This cover closes the right end of a pool cleaner's hull, over a gearbox and the top of a moving rubber track. Datum: centre of the head, floor z 0, front towards −y.

Fixing: two 3.5 mm screws from below, through posts at (128, ±60) with tops at z 116. The track fills x 171 to 205. It passes over a pulley at z 112 that swings between y 0 and 8, with a radius of 19.5 over the tread, and down to wheels at y ±56, z 43.5, with a radius of 43.5 over the tread. A track guard rises to z 89 at y ±77 to ±90.

Neighbouring edges: front cover, seen from the front, (62, 57), (85, 81), (108, 111), (115, 131), (107, 146); rear cover at x 92; lid, which swings up and back, in plan, (108, −49), (141, −30), (138, 8), (127, 31), (92, 40). The cover's lower edge, seen from the front, runs through (60, 58), (100, 73), (153, 74), above brows that rise to (66, 57), (106, 62), (134, 56). At x 105 the hull reaches 90 forward, 87 back and 151 high. Sun, pool water, light knocks. 100,000 a year.

A shell in ASA suits the sun and the knocks. It continues the hull's surface with a 3 mm skin and is drawn upward, so its sides lean in by 2°. A 7 mm blend runs along the trimmed outer edge, against knocks; a flat wall meets the track first, which stands 5 mm further out.

The track decides the underside. From x 153 outward I cut an arch whose crown lies at z 135.5. The tread's top is at 112 + 19.5 = 131.5, which leaves 4 mm. When the pulley swings to y 8, the arch's sloping flank leaves 4.4 mm beside it and 3.7 mm at the flank's foot, at y 72 and z 91. From there the arch runs level, 2 mm over the track guard.

Two bosses hang from the skin on to the posts at z 116. They hold blind pilot holes, so no screw shows from above. They widen upward, as the draw needs.

The remaining edges follow the front cover, rear cover and lid; the lower edge stands 10 mm over the brows at x 106 and 18 mm at x 134. Two small windows sit in the rear of the flank. They lie across the draw, so a slide cores them from the side.

The model, in build123d:

```python
"""Right shoulder."""

from bisect import bisect
from functools import cache
from itertools import accumulate
from math import atan2, copysign, cos, pi, radians, sin, tan
from build123d import *

WALL, SKIN = 2.5, 3  # the bosses run up to half of WALL under the surface; SKIN is this cover's thickness
DRAFT, RIB_DRAFT = 1, 0.6
SEAM = 0.4
SCREW_PILOT = 2.8
SCREW_GRIP = 12
BOSS_D = 7.5
SWIVEL_Y = 4
HULL = [  # x, reach to the front, reach to the rear, top, rise of the lid's dome, fullness of the arch
    (0, 112, 98, 156, 27, 3),
    (35, 108.5, 96, 155, 18, 3),
    (70, 100, 92, 153, 5, 3),
    (105, 90, 87, 151, 1, 3),
    (140, 81, 84, 148.5, 0, 2.8),
    (175, 76, 83, 145.5, 0, 2.4),
    (210, 72, 83, 141, 0, 2.1),
]
HULL_BASE, DOME_REACH = 50, 78
COVER_FOOT = 57
LOWER_SEAM = [(62, COVER_FOOT), (85, 81, 150), (108, 111, 80), (115, 124), (115.4, 127.5)]  # between front cover and shoulder
UPPER_SEAM = [LOWER_SEAM[-1], (115, 131), (107, 146), (107, 165)]
SHOULDER_EDGE = [(60, 58), (100, 73, 120), (153, 74)]  # its lower edge, seen from the front
REAR_SEAM_X = 92
LID_EDGE = [(0, -73), (52, -71, 220), (108, -49), (141, -30, 3), (138, 8, 60), (127, 31, 6), (92, 40), (50, 43, 20), (32, 66, 25), (0, 66)]
LID_SWING_GAP = 3  # behind the lid
GRIP = [(0, 107), (40, 108, 200), (82, 111, 3), (90, 133, 3), (40, 130.5, 200), (0, 129.5)]  # the hand grip in the front cover; no part of this one
GRIP_DEPTH, GRIP_SLOPE = 1.5, 0.5
SHOULDER_PLAN = [(50, -125), (154, -125), (170, -72, 40), (202, -19, 40), (202, 55, 30), (184, 110), (50, 110)]
SHOULDER_LEAN, SHOULDER_BLEND, ARCH_X = 2, 7, 153
SHOULDER_VENTS, SHOULDER_VENT_SIZE = [(57.5, 111.5), (63.5, 104.5)], (5, 4.4)  # two small windows at the rear end of its flank
TRACK_ARCH = [(0, 135.5), (17, 135.5, 22), (72, 91), (130, 91), (130, 40), (0, 40)]  # cut from the shoulder, seen from the side
TOWER_X, TOWER_Y, TOWER_TOP = 128, 60, 116  # the shoulders stand on these
TOP, SIDE, FRONT = Plane.XY, Plane.YZ, Plane.XZ  # heights on them run along +z, +x and -y


def outline(points, plane=TOP, at=0.0, grow=0.0):
    """A sketch through points (u, v) or (u, v, corner radius), grown outward by grow."""
    corners = [Vector(p[0], p[1], at) for p in points]
    hand = copysign(1, sum(a.X * b.Y - a.Y * b.X for a, b in zip(corners, corners[1:] + corners[:1])))
    marks = []
    for k, corner in enumerate(corners):
        into, out = (corner - corners[k - 1]).normalized(), (corners[(k + 1) % len(corners)] - corner).normalized()
        turn = atan2(into.cross(out).Z, into.dot(out))
        outward = Vector((into + out).Y, -(into + out).X).normalized() * hand
        corner += outward * (grow / cos(turn / 2))
        if len(points[k]) < 3 or abs(turn) < 1e-4:
            marks.append([corner])
            continue
        convex = copysign(1, turn * hand)
        radius = max(points[k][2] + grow * convex, 0.3)
        run = radius * tan(abs(turn) / 2)
        marks.append([corner - into * run, corner - outward * (convex * radius * (1 / cos(turn / 2) - 1)), corner + out * run])
    edges = []
    for mark, following in zip(marks, marks[1:] + marks[:1]):
        edges += [Edge.make_three_point_arc(*mark)] if len(mark) > 1 else []
        edges.append(Edge.make_line(mark[-1], following[0]))
    return plane * Face(Wire(edges))


def both(half):
    """A whole outline from its right half, whose ends lie on the middle line."""
    ends = [[p] if abs(p[1] - q[1]) > 1e-6 else [] for p, q in ((half[0], half[1]), (half[-1], half[-2]))]
    return ends[0] + half[1:-1] + ends[1] + [(-p[0], *p[1:]) for p in half[-2:0:-1]]


def box(u0, u1, v0, v1, radius=0):
    return [(u, v, radius) if radius else (u, v) for u, v in ((u0, v0), (u1, v0), (u1, v1), (u0, v1))]


def prism(points, start, end, plane=TOP, draft=DRAFT, grow=0.0):
    """An outline extruded from start to end; it narrows on the way by draft."""
    foot = outline(points, plane, start, grow)
    with BuildPart() as feature:
        if draft:
            loft([foot, outline(points, plane, end, grow - abs(end - start) * tan(radians(draft)))], ruled=True)
        else:
            extrude(foot, amount=end - start, dir=plane.z_dir)
    return feature.solid()


def turned(points, centre=(0, 0), plane=TOP, grow=0.0):
    """An outline of (radius, height) revolved about the normal of plane."""
    with BuildPart() as feature:
        revolve(outline(points, FRONT, 0, grow), Axis.Z)
    return plane * Pos(*centre) * feature.solid()


def peg(diameter, start, end, centre=(0, 0), plane=TOP, draft=DRAFT):
    """A round boss or hole from start to end; it narrows on the way by draft."""
    return turned([(0, start), (diameter / 2, start), (diameter / 2 - abs(end - start) * tan(radians(draft)), end), (0, end)], centre, plane)


def cut(*tools):
    add(list(tools), mode=Mode.SUBTRACT)


def keep(tool):
    add(tool, mode=Mode.INTERSECT)


def common(first, *others):
    with BuildPart() as shared:
        add(first)
        for other in others:
            keep(other)
    return shared.part


def pilot(mouth, way, centre, plane=TOP, grip=SCREW_GRIP, diameter=SCREW_PILOT):
    """The cored hole for a thread-forming screw that goes in at mouth."""
    return peg(diameter + 0.1, mouth - way / 2, mouth + way * grip, centre, plane, RIB_DRAFT)


def quarter(reach, height, fullness, count):
    """Points at even steps on a quarter of a superellipse, from its side to its crown."""
    turns = [k * pi / 800 for k in range(401)]
    fine = [Vector(reach * max(cos(t), 0) ** (2 / fullness) if k < 400 else 0, height * sin(t) ** (2 / fullness)) for k, t in enumerate(turns)]
    run = [0, *accumulate((b - a).length for a, b in zip(fine, fine[1:]))]
    spots = [(bisect(run, s := run[-1] * k / count) - 1, s) for k in range(count)]
    return [fine[i] + (fine[i + 1] - fine[i]) * ((s - run[i]) / (run[i + 1] - run[i])) for i, s in spots] + [fine[-1]]


def lofted(section):
    """A smooth body through one arched section for each row of the hull."""
    wires = []
    for row in [(-r[0], *r[1:]) for r in HULL[:0:-1]] + HULL:
        points = [Vector(row[0], y, z) for y, z in section(*row)]
        wires.append(Wire([Edge.make_spline(points, parameters=list(range(len(points)))), Edge.make_line(points[-1], points[0])]))
    return Solid.make_loft(wires)


@cache
def hull(depth=0.0, dome=False, scoop=False):
    """The hull, depth under its skin; with the lid's dome, or leaning back as the floor of the grip."""

    def section(x, front, rear, top, rise, fullness):
        lean, high = tan(radians(DRAFT)), top - HULL_BASE - depth
        ahead, behind = (quarter(reach - depth, high, fullness, 9) for reach in (front, rear))
        points = [(way * p.X * (1 - lean * p.Y / arc[0].X), HULL_BASE + p.Y) for way, arc, part in ((-1, ahead, ahead), (1, behind, behind[-2::-1]))
            for p in part]
        if dome:
            return [(y, z + rise * max(1 - ((y - SWIVEL_Y) / DOME_REACH) ** 2, -0.1) * (z > HULL_BASE)) for y, z in points]
        return [(y + scoop * (GRIP_DEPTH + GRIP_SLOPE * (z - GRIP[0][1])), z) for y, z in points]

    return lofted(section)


def through(points, way, grow=0.0, draft=0):
    """An outline, seen from the front, carried through the front (way 1) or the rear (way -1) of the hull."""
    return prism(points, way * 125, way * 20, FRONT, draft, grow)


@cache
def lid_opening():
    return prism(both([(x, y + LID_SWING_GAP * (y > 0), *corner) for x, y, *corner in LID_EDGE]), 125, 200, draft=-DRAFT)


@cache
def shoulder_body(depth=0.0):
    """The solid behind the shoulder's skin: the end of the hull, trimmed in plan, with a blend along the trim."""
    plan = [(x - 10 * (depth > 0 and x < 60), *rest) for x, *rest in SHOULDER_PLAN]
    with BuildPart() as body:
        add(hull(depth))
        keep(prism(plan, HULL_BASE - 5, 160, draft=SHOULDER_LEAN, grow=-depth))
        skin = body.faces().sort_by(SortBy.AREA)[-1]
        fillet([edge for edge in skin.edges() if edge.center().X > ARCH_X and edge.center().Z > HULL_BASE + 1], SHOULDER_BLEND - depth)
    return body.part


def shoulder_undersides():
    """What lies under the shoulder's edges: the brows, the track and the jog in the front seam."""
    brows = prism([(30, 30), (30, SHOULDER_EDGE[0][1]), *SHOULDER_EDGE, (215, SHOULDER_EDGE[-1][1]), (215, 30)], -130, 130, FRONT, 0)
    track = prism(both(TRACK_ARCH), ARCH_X, 215, SIDE, 0)
    jog = through([(30, UPPER_SEAM[0][1]), *UPPER_SEAM, (30, 165)], 1, SEAM / 2)
    return [brows, track, jog]


def shoulder_vents():
    width, height = SHOULDER_VENT_SIZE
    return [prism(box(y - width / 2, y + width / 2, z - height / 2, z + height / 2, 1), 191, 220, SIDE, -DRAFT) for y, z in SHOULDER_VENTS]


@cache
def make_right_shoulder():
    with BuildPart() as shoulder:
        add(shoulder_body())
        cut(shoulder_body(SKIN))
        for underside in shoulder_undersides():
            cut(underside)
        cut(through([(0, COVER_FOOT), *LOWER_SEAM, (0, LOWER_SEAM[-1][1])], 1, SEAM / 2))
        cut(prism([(0, 40), (REAR_SEAM_X, 40), (REAR_SEAM_X + 1.2, 165), (0, 165)], 21, -130, FRONT, 0))
        cut(lid_opening(), *shoulder_vents())
        for side in (1, -1):
            add(common(peg(BOSS_D, TOWER_TOP, 150, (TOWER_X, side * TOWER_Y), draft=-RIB_DRAFT), hull(WALL / 2)))
            cut(pilot(TOWER_TOP, 1, (TOWER_X, side * TOWER_Y)))
    return shoulder.part


result = make_right_shoulder()
```
